We need a seal for the joint between the upper and lower shells of a spraying drone's body, which is hosed down daily and has electronics inside. The joint is a flat octagon, 292 mm wide and 304 long outside, with its slanted sides 160 mm from the centre and corners of radius 9. The upper shell's edge is 2.5 mm thick and flush with that outline. It stops 1.5 mm above the lower shell's floor. On each of the four slanted sides the edge is interrupted for 80 mm, where an arm passes. A foam seal round the arm fills this opening, and its lower edge also ends about 1.5 mm above the floor. Along the other four sides a rim stands on the floor, its outer face 3.2 mm in from the outline, with a 1.25 mm fillet at its foot. The shells are plastic and held by small screws, which go in sideways through the upper shell's wall into the rims, so closing must take little force. The joint is opened for service. 400 a year.

The upper shell is pressed down by hand until the joint is closed to 1.5 mm and the holes for its sideways screws line up, so the seal has to be soft. I use closed-cell EPDM foam sheet 2 mm thick, which is squeezed by a quarter. Open-cell foam would soak up the water and let it through.

The ring follows the octagon's outline and is 3 mm wide. That covers the whole 2.5 mm edge of the upper shell and still ends 0.2 mm short of the rims. Its inner border rides up on their fillets, which keep it from creeping inward when the shell is lowered onto it.

It runs on across the arm openings, where the arm's seal stands on it in place of the shell's edge; without it a gap of 1.5 mm would be open under each arm. The arm's seal is foam too and yields, so it presses more lightly than the shell does. Under the arm it is 9.6 mm high, and with the ring's 2 mm it stands in a space of 10.8 mm: a squeeze of only 7%, too little against a hose. The arm's seal must be made 3 mm longer at its lower edge, which gives 26%; the ring can stay as it is. A closed ring also has no butt joints to leak and locates itself. The inner corners have a radius of 6, so the width stays even round the bends. A flat ring of one thickness needs only a steel-rule die.

CAD program (FreeCAD, mm):

```python
"""Body seal."""

import math

import FreeCAD as App
import Part
from FreeCAD import Vector

SHELL_SIZE = (146, 152, 160)
SHELL_CORNER = 9
BODY_SEAL_W, BODY_SEAL_T = 3, 2


def mirrored(half):
    return [*half, *((-x, y) for x, y in reversed(half))]


def octagon(size, height, inset, radius):
    """An octagonal prism with rounded upright edges."""
    x, y, slant = (v - inset for v in size)
    reach = slant * math.sqrt(2)
    corners = mirrored([(reach - y, -y), (x, x - reach), (x, reach - x), (reach - y, y)])
    points = [Vector(px, py, 0) for px, py in corners]
    face = Part.Face(Part.makePolygon(points + points[:1]))
    prism = face.extrude(Vector(0, 0, height))
    upright = [e for e in prism.Edges if e.BoundBox.ZLength > height / 2]
    return prism.makeFillet(radius, upright)


outer = octagon(SHELL_SIZE, BODY_SEAL_T, 0, SHELL_CORNER)
inner = octagon(SHELL_SIZE, BODY_SEAL_T, BODY_SEAL_W, SHELL_CORNER - BODY_SEAL_W)

result = outer.cut(inner)
Part.show(result)
```
